The hull of a 9 kg inspection drone carries electronics above two batteries. Datum: centre line x 0, ground z 0, nose toward −y; mm.
- Room: x ±70, y −113 to 150, z 240 to 370; inside the walls to 371. A nose closes the front; only its screw seats, at (±44, −122, 282), lie further forward. A lid closes the top; two of its screws enter bosses at (±44, 83.5, 369.8), and four rise through the tray at (±59, −33) and (±15, 139).
- Deck at z 240: M3 at (±52, −101). Spine top at z 340: screws at y −35, 36, 110.
- Two batteries slide in from behind to y −74, 95.6 high about z 290. Their top flanges, 4 thick, lie at x ±22 up to z 339.8; side load 20 N each. Connectors, 12 × 32, at x ±22, z 290.
- Board holes: upright, y −82: x ±33, z 290 ± 37; flat, z 347: x ±37, y −12 ± 52; flat, z 363.2: x ±22, y 91 ± 25.
- Fan: 30 square, y −80, z 356.
- Camera pairs, z 352: sides 145 apart about y 17.5; rear 70 apart. A ranger sits between each pair.
- Rain. Foam, squeezed to 1, seals the hull to deck, nose and lid; foam frames seal the connectors, and mesh covers the rear vents. 20,000 a year.

So many mounts in one thin shell call for injection moulding, and PC-ABS is tough enough for knocks. The walls are 2 mm.

The batteries lie open at the sides, so the hull is only a front box, a 2.4 mm bulkhead and a shallow tray over the bays. That saves weight and lets the packs slide out freely. Under the tray, paired ribs leave 4.4 mm at their roots for each 4 mm flange. The outer ribs flare at the rear to catch it.

Screw bosses grow from bulkhead and tray to the height of each board. The side and rear sensor boards drop into slotted posts instead, which saves screws; a dab of silicone in each slot keeps them from shaking out. A round collar on the bulkhead seats the fan.

The outer walls lean 0.6 degrees, so the foot is 1.4 mm narrower on each side than the top and the part leaves its tool. Slides form the open front and the sensor windows. Inside corners of the walls have a 1 mm radius.

The model, in CadQuery:

```python
"""Hull."""

import math
import cadquery as cq

UP, DOWN, RIGHT, AFT, FORE = (0, 0, 1), (0, 0, -1), (1, 0, 0), (0, 1, 0), (0, -1, 0)
ORIGIN, SIDES = (0, 0, 0), (1, -1)
CORNERS = [(1, -1), (1, 1), (-1, 1), (-1, -1)]  # front right, rear right, rear left, front left
WALL, DRAFT = 2, 0.6
INSIDE_R = WALL / 2
PILOT_SMALL, PILOT_LARGE = 1.75, 2.3  # for 2.2 and 2.9 thread-forming screws
BOARD_T = 1.6
GASKET_GAP = 1
BODY_X, BODY_Y, END_X, SIDE_Y, BODY_R = 65, 145, 38, 117, 8
DECK_Z, TRAY_Z, HULL_Z, TOP_Z = 240, 340, 370, 376
NOSE_Y, BAY_Y, BULKHEAD_T = -113, -74, 2.4
FLOOR_Z = TRAY_Z + WALL
TRAY_SCREWS, TRAY_LEAN = [(s * x, y) for x, y in ((59, -33), (15, 139)) for s in SIDES], 6  # draw the top cover down from the pack bays, leaning so that a driver clears the chassis
NOSE_SCREW_X, NOSE_SCREW_Y, NOSE_SCREW_Z = 44, -122, 282
HULL_SCREWS = [(s * 52, -101) for s in SIDES]
FOOT_T = 3
SPINE_SCREWS = (-35, 36, 110)
HATCH_SCREW = 8.5
HATCH_Z = 369.8
PORT_X = 44
PORT_Y = 75
REAR_VENT_Z = 364
NOTCH_XS, NOTCH_W, NOTCH_DEPTH = (22, 28, 34), 3.4, 3.6  # one notch in the bulkhead for each lead, shut with silicone
EYE_D = 9
WINDOW_T = 1.2
RANGER_L = 20
RANGER_W = 8
SENSOR_Z, SIDE_SENSOR_Y, SIDE_BASE, END_BASE = 352, 17.5, 145, 70
PACK_X = 22
PACK_Z = 290
PACK_L = 204
RAIL_GAP = 3.5
RAIL_FLARE = (7, 15)
POWER_HOLES = [(sx * 33, BAY_Y - 8, PACK_Z + sy * 37) for sx, sy in CORNERS]
VISION_HOLES = [(sx * 37, -12 + sy * 52, FLOOR_Z + 5) for sx, sy in CORNERS]
TOP_HOLES = [(sx * 22, 91 + sy * 25, 363.2) for sx, sy in CORNERS]
PORT_SCREWS = [(s * PORT_X, PORT_Y + HATCH_SCREW, HATCH_Z) for s in SIDES]
FAN, FAN_PITCH = (0, BAY_Y - 6, 356), 24
FAN_SCREWS = [(-s * FAN_PITCH / 2, FAN[1], FAN[2] + s * FAN_PITCH / 2) for s in SIDES]


def seat(at, way, across=None):
    """The place at a point whose z runs along way."""
    return cq.Location(cq.Plane(at, across or (AFT if way[0] else RIGHT), way))


def polar(r, angle):
    return r * math.cos(math.radians(angle)), r * math.sin(math.radians(angle))


def slope(length, angle=DRAFT):
    return length * math.tan(math.radians(angle))


ROW_BASES = [SIDE_BASE] * 2 + [END_BASE]
ROW_FACES = [*(seat((s * (BODY_X + 1), SIDE_SENSOR_Y, SENSOR_Z), (s, 0, 0)) for s in SIDES), seat((0, BODY_Y + 0.8, SENSOR_Z), AFT)]


def group(shapes):
    return cq.Workplane().newObject(list(shapes))


def pad(at, way, w, h, length, r=0, draft=DRAFT, across=None):
    """An oblong boss, rib or pocket that narrows along its way."""
    less = slope(length, draft)
    body = cq.Workplane().wedge(w, length, h, less, less, w - less, h - less, centered=(True, False, True))
    if r:
        body = body.edges("not #Y").fillet(r)
    return body.rotate(ORIGIN, RIGHT, 90).val().moved(seat(at, way, across))


def peg(at, way, d, length, draft=DRAFT):
    """A round boss or cored hole that narrows along its way; with a negative draft it widens."""
    return cq.Solid.makeCone(d / 2, d / 2 - slope(length, draft), length, cq.Vector(at), cq.Vector(way))


def rod(at, way, d, length):
    return cq.Solid.makeCylinder(d / 2, length, cq.Vector(at), cq.Vector(way))


def slab(x=(-500, 500), y=(-500, 500), z=(-500, 500)):
    size = [max(v) - min(v) for v in (x, y, z)]
    return cq.Workplane().box(*size, centered=False).translate((min(x), min(y), min(z)))


def along_x(section, x0, x1):
    """A section of (y, z) extruded from x0 to x1."""
    return cq.Workplane("YZ", origin=(x0, 0, 0)).polyline(section).close().extrude(x1 - x0)


def inside_corners(part, region):
    """The edges in a region at which a part's faces meet in a sharp inside corner."""
    body, corners = part.val(), []
    for edge in body.Edges():
        middle = edge.positionAt(0.5)
        if not region.isInside(middle):
            continue
        normals = [face.normalAt(middle) for face in edge.ancestors(body, "Face").Faces()]
        first, last = normals[0], normals[-1]
        if math.degrees(first.getAngle(last)) > 30 and body.isInside(middle + (first - last) * 0.1):
            corners.append(edge)
    return corners


def sensor_bar(row, width=17):
    """The raised bar of a sensor row with its two bezels."""
    base = ROW_BASES[row]
    bar = [pad((0, 0, -1.6), UP, base + width + 1, width, 1.6, 6, 12), *(peg((s * base / 2, 0, -0.5), UP, 14, 1.5, 20) for s in SIDES)]
    return [shape.moved(ROW_FACES[row]) for shape in bar]


def sensor_holes(row, depth=6):
    cuts = [pad((0, 0, 0.5), DOWN, RANGER_L + 0.1, RANGER_W + 0.1, WINDOW_T + 0.5, 3.5, 0), pad(ORIGIN, DOWN, RANGER_L - 2.4, RANGER_W - 2.4, 4.5, 2.4)]
    for s in SIDES:
        x = s * ROW_BASES[row] / 2
        cuts += [rod((x, 0, 1.5), DOWN, EYE_D + 0.1, WINDOW_T + 0.5), peg((x, 0, 1), DOWN, 7.1, depth)]
    return [cut.moved(ROW_FACES[row]) for cut in cuts]


def plan(inset=0):
    """The fuselage from above: a box with cut corners."""
    mitre = inset * math.tan(math.pi / 8)
    quarter = [(BODY_X - inset, SIDE_Y - mitre), (END_X - mitre, BODY_Y - inset)]
    half = [(x, -y) for x, y in reversed(quarter)] + quarter
    points = half + [(-x, y) for x, y in reversed(half)]
    return cq.Sketch().polygon(points + points[:1]).vertices().fillet(BODY_R - inset)


def skin(inset=0):
    return cq.Workplane(cq.Plane((0, 0, HULL_Z), RIGHT, DOWN)).placeSketch(plan(inset)).extrude(HULL_Z - DECK_Z, taper=DRAFT)


def rails(z, way):
    """Two pairs of ribs that guide the packs by their seam flanges; the outer ones flare at the mouth"""
    mouth, flare = BAY_Y + PACK_L - 5, math.hypot(*RAIL_FLARE)
    lean = math.degrees(math.atan2(*RAIL_FLARE))
    return [*(pad((s * PACK_X + t * RAIL_GAP, BAY_Y + PACK_L / 2, z), way, 2.6, PACK_L - 8, 1.8, 1, 5) for s in SIDES for t in SIDES),
            *(pad((0, flare / 2 - 1, 0), way, 2.6, flare, 1.8, 1, 5).moved(cq.Location((s * (PACK_X + RAIL_GAP + 0.1), mouth, z), UP, -s * lean)) for s in SIDES)]


FOOT_INSET, FOOT_Y = slope(HULL_Z - DECK_Z), BAY_Y - slope(TRAY_Z - DECK_Z)


def foot_plan(inset, back):
    """The fuselage ahead of the packs, as thick as the gasket's gap."""
    return cq.Workplane(origin=(0, 0, DECK_Z)).placeSketch(plan(inset)).extrude(GASKET_GAP).intersect(slab(y=(-500, back)))


def bulkhead():
    """The wall between nose and packs; above the tray it carries the fan."""
    head = slope(HULL_Z - TRAY_Z)
    return along_x([(FOOT_Y, DECK_Z), (BAY_Y, TRAY_Z), (BAY_Y - head, HULL_Z), (BAY_Y - BULKHEAD_T + head, HULL_Z), (FOOT_Y - BULKHEAD_T, DECK_Z)], -BODY_X, BODY_X)


def card_slots(x, y, across, length):
    """Two slotted posts on the tray's floor that take a sensor board's ends: the posts, and their slots."""
    foot = seat((x, y, FLOOR_Z), UP, across)
    posts = [pad((s * (length / 2 - 0.3), 0, 0), UP, 4.4, 5.2, 12, 1).moved(foot) for s in SIDES]
    return posts, pad((0, 0, 12), DOWN, length + 0.4, BOARD_T + 0.3, 10).moved(foot)


inner = bulkhead().union(slab(y=(BAY_Y - 1, BODY_Y), z=(TRAY_Z, FLOOR_Z)))
for s in SIDES:  # feet, and the flanges that the nose is screwed to
    inner = inner.union(slab((s * 46, s * BODY_X), (NOSE_Y, BAY_Y - 2), (DECK_Z, DECK_Z + FOOT_T)))
    inner = inner.union(along_x([(NOSE_Y, DECK_Z), (NOSE_Y + 2.6, DECK_Z), (NOSE_Y + 2, NOSE_SCREW_Z + 8), (NOSE_Y, NOSE_SCREW_Z + 8)], *sorted((s * (NOSE_SCREW_X - 4), s * BODY_X))))
inner = inner.intersect(skin(WALL / 2))

hull = skin().union(group(sensor_bar(0) + sensor_bar(1)))
hull = hull.union(group(peg((s * END_BASE / 2, 0, 1), DOWN, 12.4, 8, -3).moved(ROW_FACES[2]) for s in SIDES))  # rear bezels
hull = hull.union(group([pad((0, 0, -1.6), UP, RANGER_L + 5, RANGER_W + 5, 1.6, 5, 12).moved(ROW_FACES[2])]))
hull = hull.cut(skin(WALL)).cut(slab(y=(-BODY_Y - 1, NOSE_Y)))
hull = hull.cut(along_x([(FOOT_Y, DECK_Z), (BAY_Y, TRAY_Z), (2 * BODY_Y, TRAY_Z), (2 * BODY_Y, DECK_Z)], -2 * BODY_X, 2 * BODY_X))
hull = hull.union(inner)
hull = hull.newObject(inside_corners(hull, skin(WALL / 2).val())).fillet(INSIDE_R)
hull = hull.union(slab((-8, 8), (BAY_Y - 7, BAY_Y - 2), (DECK_Z, DECK_Z + FOOT_T)))  # middle foot
hull = hull.cut(foot_plan(0, BAY_Y).cut(foot_plan(FOOT_INSET + WALL + 0.3, FOOT_Y - BULKHEAD_T - 0.3)))
hull = hull.union(group(rails(TRAY_Z, DOWN)))

# bosses of nose, boards, fan and top cover
nose_screws = [(s * NOSE_SCREW_X, NOSE_SCREW_Y, NOSE_SCREW_Z) for s in SIDES]
hull = hull.union(group(peg(at, AFT, 6.2, NOSE_Y - NOSE_SCREW_Y + 1, -DRAFT) for at in nose_screws))
hull = hull.cut(group(peg(at, AFT, PILOT_LARGE, 9) for at in nose_screws))
uprights = VISION_HOLES + TOP_HOLES + PORT_SCREWS
level = POWER_HOLES + FAN_SCREWS
hull = hull.union(group(peg(at, DOWN, 4.4, at[2] - TRAY_Z - 1, -DRAFT) for at in uprights))
hull = hull.union(group(peg(at, AFT, 4.8, BAY_Y - 1.5 - at[1], -DRAFT) for at in level))
hull = hull.union(group([peg(FAN, AFT, 29.4, 4.5, -DRAFT)]))
hull = hull.cut(group([peg(FAN, AFT, 26.4, 7)])).cut(slab(y=(BAY_Y - BULKHEAD_T, BAY_Y), z=(HULL_Z, TOP_Z)))
hull = hull.cut(group([peg(at, DOWN, PILOT_SMALL, 5.6) for at in uprights] + [peg(at, AFT, PILOT_SMALL, 5.6) for at in POWER_HOLES] + [peg(at, AFT, PILOT_SMALL, 7) for at in FAN_SCREWS]))
for board in [(s * (52.2 + BOARD_T / 2), SIDE_SENSOR_Y, AFT, SIDE_BASE + 20) for s in SIDES] + [(0, 132 + BOARD_T / 2, RIGHT, END_BASE + 18)]:
    posts, slot = card_slots(*board)
    hull = hull.union(group(posts)).cut(group([slot]))
hull = hull.cut(group(sensor_holes(0, 5) + sensor_holes(1, 5) + sensor_holes(2)))

# windows for pack connectors and cables, and the cooling air's outlet
hull = hull.cut(group(pad((s * PACK_X, BAY_Y - 4, PACK_Z), AFT, 13, 33, 5, 1.5, 0) for s in SIDES))
hull = hull.cut(group(pad((s * x, BAY_Y - 4, HULL_Z), AFT, NOTCH_W, 2 * NOTCH_DEPTH, 5, 1.6, 0) for s in SIDES for x in NOTCH_XS))
hull = hull.cut(group(pad((x, BODY_Y + 1, REAR_VENT_Z), FORE, 12, 5, 4, 2, 0) for x in (-22.5, -7.5, 7.5, 22.5)))
hull = hull.cut(group([rod((0, y, TRAY_Z), UP, 3.2, WALL) for y in SPINE_SCREWS] + [rod((*at, DECK_Z), UP, 3.4, FOOT_T) for at in HULL_SCREWS]))
for at, out in zip(TRAY_SCREWS, (0, 180, 90, 90)):
    head = rod((*at, TRAY_Z + 0.4), (*polar(slope(1, TRAY_LEAN), out), -1), 6, WALL)
    hull = hull.cut(group([rod((*at, TRAY_Z), UP, 2.7, WALL), rod((*at, TRAY_Z), UP, 4.8, WALL).intersect(head)]))

result = hull
```
